- A two-bay equipment rack needs one clean band across the top of its front, over the welded joints between posts and top rails.
- The rack's front is 1097 mm wide. Posts and top rails are flush there, and the rails are 38.1 mm high, measured down from the rack's top.
- The equipment panels below end 39.9 mm under the rack's top, and their faces lie 12 mm behind the frame's face. They must still come out forwards.
- Nothing limits the room in front.
- It carries no load, but hands will brush it and lean on it.
- One a year. Dry surroundings.

This is a cover, so the shape stays flat and plain: one sheet 1097 × 38.1 mm, as wide as the rack and as high as the rails. Its lower edge ends 1.8 mm above the panels, which can then be drawn out past it.

I use 3.04 mm 5052 sheet. Over a metre of thinner sheet would follow every unevenness of the welds beneath, and this thickness lies straight. The strip is laser-cut with 2 mm corner radii, its edges are deburred because hands meet them, and it is painted.

It is glued in place. With no load to carry it needs no screws, so there are no holes in the band and none to tap in the rails.

The model, in CadQuery:

```python
"""Header strip."""

import cadquery as cq

BAY = 548.5
GIRT_H = 38.1
PANEL_T = 3.04

result = (
    cq.Workplane("XY")
    .rect(2 * BAY, GIRT_H)
    .extrude(PANEL_T)
    .edges("|Z")
    .fillet(2)
)
```
